- Covers the tail of a motor that stands out through a window in the back of a beam, so that nobody touches it or its plug.
- Datum: centre of the window, on the beam's rear face; x toward the plug.
- Window: 115 mm along x, 62 mm high. The beam ends within it, at x -49.5; there a column closes the window, and its rear face carries on flush with the beam's to x -79.5.
- Motor: 56.4 mm square, centred at x -20.5, standing out 25 mm. Its plug reaches x 14, and a 5 mm cable turns from there back into the window.
- Beam: face 96 mm high, with M3 threads at x ±34, 41.5 mm above and below centre.
- Must come off from behind for service.
- Indoors; carries no load but a knock.
- 600 a year.

A folded hat in 1.5 mm DC01 needs no tooling of its own and stands a knock. It is laser cut, bent, deburred and powder coated.

Inside it is 29.25 mm deep, which leaves about 4 mm behind the motor. The side walls stand just outside the window's edges, and the ends do the same, so the whole opening is covered and the cable has the full length in which to turn. Flanges above and below reach the beam's edges and take four M3 screws from behind.

The two end flaps stop 0.5 mm short of the beam and the column, so only the flanges bear and the cover sits flat. Its corners aren't welded. They stay open by about 3 mm, which gives the bends room and is too narrow for a finger.

The model, in CadQuery:

```python
"""X motor cover."""

import cadquery as cq

CLEARANCE = {3: 3.4, 4: 4.5, 5: 5.5, 6: 6.6}
HOOD_T = 1.5
HOOD_HALF = (60, 33)
HOOD_H = 30
HOOD_BRIM = 48

top, ceiling = HOOD_H + HOOD_T / 2, HOOD_H - HOOD_T / 2
x_out, x_in = HOOD_HALF[0] + HOOD_T / 2, HOOD_HALF[0] - HOOD_T / 2
y_out, y_in = HOOD_HALF[1] + HOOD_T / 2, HOOD_HALF[1] - HOOD_T / 2

# roof, side walls and brims; bends have inside radius HOOD_T
hat = (
    cq.Workplane("YZ")
    .polyline([
        (-HOOD_BRIM, HOOD_T), (-y_out, HOOD_T), (-y_out, top),
        (y_out, top), (y_out, HOOD_T), (HOOD_BRIM, HOOD_T),
        (HOOD_BRIM, 0), (y_in, 0), (y_in, ceiling),
        (-y_in, ceiling), (-y_in, 0), (-HOOD_BRIM, 0),
    ])
    .close()
    .extrude(HOOD_HALF[0] - 2 * HOOD_T, both=True)
)
hat = (
    hat.edges("|X")
    .filter(lambda e: abs(e.Center().y) < HOOD_BRIM - 1
            and min(abs(e.Center().z - z) for z in (0, top)) < 0.01)
    .fillet(2 * HOOD_T)
)
hat = (
    hat.edges("|X")
    .filter(lambda e: abs(e.Center().y) < HOOD_BRIM - 1
            and min(abs(e.Center().z - z) for z in (HOOD_T, ceiling)) < 0.01)
    .fillet(HOOD_T)
)

# end walls, joined by the roof
ends = (
    cq.Workplane("XZ")
    .polyline([
        (-x_out, 0.5), (-x_out, top), (x_out, top), (x_out, 0.5),
        (x_in, 0.5), (x_in, ceiling), (-x_in, ceiling), (-x_in, 0.5),
    ])
    .close()
    .extrude(HOOD_HALF[1] - 2 * HOOD_T, both=True)
    .edges("|Y and >Z")
    .fillet(2 * HOOD_T)
)
ends = (
    ends.edges("|Y")
    .filter(lambda e: abs(e.Center().z - ceiling) < 0.01)
    .fillet(HOOD_T)
)

# M3 screws through the brims
hood = (
    hat.union(ends)
    .copyWorkplane(cq.Workplane("XY", origin=(0, 0, HOOD_T)))
    .rarray(2 * 34, 2 * 41.5, 2, 2)
    .hole(CLEARANCE[3], HOOD_T)
)

result = hood
```
